A 50 mm loudspeaker sounds downwards through holes in a robot's floor plate. We need whatever holds it there, 50 a year.

Take the speaker's axis and the top of the plate as datum. A foam ring, 3 mm thick when free, lies on the plate and should be squeezed to 2 mm. The speaker's rim sits on it: 50 mm across and 2.5 mm thick. Above the rim the basket starts at 45 mm across and narrows upwards; the solder tags stand inside that circle and must stay reachable. The plate is 5 mm thick and has two clearance holes at (-16, 26) and (16, -26), for 2.9 x 13 mm tapping screws driven from below.

Keep within 30 mm of the axis except around the screws. The speaker weighs 32 g, and the robot gets bumped, tipped and carried.

The clamp has to press evenly on a narrow rim and leave the back of the speaker open, so it is a ring. I print it in PETG with the seat upward, which needs no support and no tool.

The seat is 50.6 mm across and 4.5 mm deep: 2 mm of squeezed foam plus the 2.5 mm rim. When the ring lands on the plate, the foam is at its right thickness however hard the screws are turned. A lip with a 46 mm opening covers 2 mm of the rim all round and clears the 45 mm basket.

The ring is 55.2 mm across, inside the 30 mm radius. Two 8.4 mm bosses stand at the screw places, with 2.3 mm pilots for the tapping screws. After the 5 mm plate, 8 mm of thread is left, so I make the ring 10 mm high. That also leaves 5.5 mm of solid lip above the rim.

The model, in FreeCAD:

```python
"""Speaker clamp."""

import FreeCAD as App
import Part
from FreeCAD import Vector

PILOT = 2.3
BOSS_D = 8.4
SPEAKER_D = 50
SPEAKER_RIM = 2.5
GASKET_FITTED = 2
CLAMP_H = 10
CLAMP_SCREWS = ((-16, 26), (16, -26))

clamp = Part.makeCylinder(SPEAKER_D / 2 + 2.6, CLAMP_H)
bosses = [Part.makeCylinder(BOSS_D / 2, CLAMP_H, Vector(x, y, 0)) for x, y in CLAMP_SCREWS]
clamp = clamp.multiFuse(bosses).removeSplitter()
for x, y in CLAMP_SCREWS:
    clamp = clamp.cut(Part.makeCylinder(PILOT / 2, CLAMP_H + 2, Vector(x, y, -1)))
clamp = clamp.cut(Part.makeCylinder(SPEAKER_D / 2 - 2, CLAMP_H + 2, Vector(0, 0, -1)))
clamp = clamp.cut(Part.makeCylinder(SPEAKER_D / 2 + 0.3, GASKET_FITTED + SPEAKER_RIM))

result = clamp.removeSplitter()
Part.show(result)
```
